A toddler's snack bowl needs its lower shell, 200,000 a year, washed at 70 °C. Heights are from the pivot axis of the cup and gimbal that turn inside it, sweeping 47.8 mm radius.

It twists 14 degrees into a ring above. The ring's skirt is 51.6 mm in inside radius and ends at −10.5 mm. It has four entry channels, 8.6 mm wide and reaching 53.2 mm radius, slots between −3.9 and −6.8 mm, and grooves reaching 52.1 mm, four midway between the channels and four 14 degrees further on. The shell's rim must meet a ledge at −2.15 mm and there close two seats from below, under 4 mm pins whose 6 mm heads start at 51 mm radius; the seats' lips end at 50.4 mm. The cup's load acts at the pivots, and the bowl must stand on a 15 degree slope, reaching no lower than −78 mm. A 50 N push comes down through the pins.

The rim does two jobs: it carries the pins and keeps them in. It is 50.4 mm in outside radius and stepped down 1.3 mm outside, so the pin heads hook behind it.

Below that is a 51.2 mm neck with four lugs, 8 by 2.4 mm and 1.7 mm proud, chamfered to find their slots. Four ribs, 0.9 mm proud, click into the grooves, and the 2 mm neck wall is their spring. Polypropylene suits that flexing and the hot wash.

The floor's flat is only 10 mm in radius and would start to roll at about 10 degrees. Four tapered feet on a 29 mm radius, ending at −67.5 mm, move the tipping edge out to about 24.7 mm: tan⁻¹(24.7 / 67.5) = 20 degrees. They are cored from inside to keep the wall even. The two-plate injection mould parts through the lugs, at −5.4 mm, and wall and feet draft away from there.

The model, in CadQuery:

```python
"""Outer bowl."""

from math import radians, tan
import cadquery as cq

WALL = 2
DRAFT = 1
SLOPE = tan(radians(DRAFT))
PIN_D = 4
SEAT_D = PIN_D + 0.3
END_FLOAT = 0.3  # at each tip
RING_TIP = 52.5
RING_HEAD = 1.5
RING_LIP = RING_TIP - RING_HEAD - 2 * END_FLOAT  # more play, so that held on edge the gimbal spins on its lower tip alone
LEDGE_Z = -SEAT_D / 2  # its rim closes the ring's pivot seats
STEP_Z = LEDGE_Z - 1.3  # outside the rim, where the pins' heads hook behind it
NECK_R, NECK_Z = 51.2, -10
BASE_R, BASE_Z = 10, -59.5  # flat of the floor
BELLY = [(47, -37), (43, BASE_Z)]  # guide points of the wall: radius, height
FEET = 4
FOOT_CIRCLE_R, FOOT_Z = 29, -67.5
FOOT_D, FOOT_H, FOOT_TAPER, FOOT_ROUND = 10.5, 22, 10, 1.2
LUGS, TWIST = 4, 14
LUG_W, LUG_H, LUG_OUT, LUG_CHAMFER = 8, 2.4, 1.7, 0.6
LUG_Z = -5.4  # its middle, on the bowl's parting line
RIB_R = 2
RIB_OUT = 0.9
RIB_ANGLE = 180 / LUGS  # midway between the lugs


def bowl_body(inset=0):
    """The outer bowl on its feet as a solid; with an inset, the room in it and in the feet."""
    neck = [(NECK_R - abs(z - LUG_Z) * SLOPE, z) for z in (STEP_Z, LUG_Z, NECK_Z)]
    belly = cq.Edge.makeBezier([cq.Vector(*p) for p in (neck[-1], *BELLY, (BASE_R, BASE_Z))])
    wall = [belly.positionAt(k / 12) + belly.tangentAt(k / 12).cross(cq.Vector(0, 0, inset)) for k in range(13)]
    mouth = [(wall[0].x + (LEDGE_Z - wall[0].y) * SLOPE, LEDGE_Z)] if inset else [(RING_LIP, LEDGE_Z), (RING_LIP, STEP_Z), *neck[:2]]
    sole_r = FOOT_D / 2 - inset * tan(radians(45 - FOOT_TAPER / 2))

    profile = cq.Workplane("XZ").spline(wall, tangents=[belly.tangentAt(0), belly.tangentAt(1)])
    for point in [(0, BASE_Z + inset), (0, LEDGE_Z), *mouth]:
        profile = profile.lineTo(*point)
    body = profile.close().revolve(360, (0, 0, 0), (0, 1, 0))

    foot = cq.Solid.makeCone(sole_r, sole_r + FOOT_H * tan(radians(FOOT_TAPER)), FOOT_H)
    feet = (
        cq.Workplane("XY", origin=(0, 0, FOOT_Z + inset))
        .polarArray(FOOT_CIRCLE_R, 45 - TWIST, 360, FEET)
        .eachpoint(lambda loc: foot.moved(loc), True)
    )
    # the feet's soles and their joints with the belly
    return (
        body.union(feet)
        .edges()
        .filter(lambda e: e.geomType() != "LINE" and abs(e.Center().y) > FOOT_D / 2)
        .fillet(FOOT_ROUND)
    )


def catches():
    """The bowl's bayonet lugs, with their lead-in, and the detent ribs between them."""
    lug = (
        cq.Workplane("YZ", origin=(NECK_R - WALL / 2, 0, LUG_Z))
        .rect(LUG_W, LUG_H)
        .extrude(WALL / 2 + LUG_OUT)
        .edges("|X")
        .chamfer(LUG_CHAMFER)
        .val()
    )
    lugs = cq.Workplane("XY").polarArray(0, 0, 360, LUGS).eachpoint(lambda loc: lug.moved(loc), True)
    ribs = (
        cq.Workplane("XY", origin=(0, 0, LUG_Z - LUG_H / 2))
        .polarArray(NECK_R + RIB_OUT - RIB_R, RIB_ANGLE, 360, LUGS)
        .circle(RIB_R)
        .extrude(LUG_H)
    )
    return ribs.union(lugs)


result = bowl_body().union(catches()).cut(bowl_body(WALL))
```
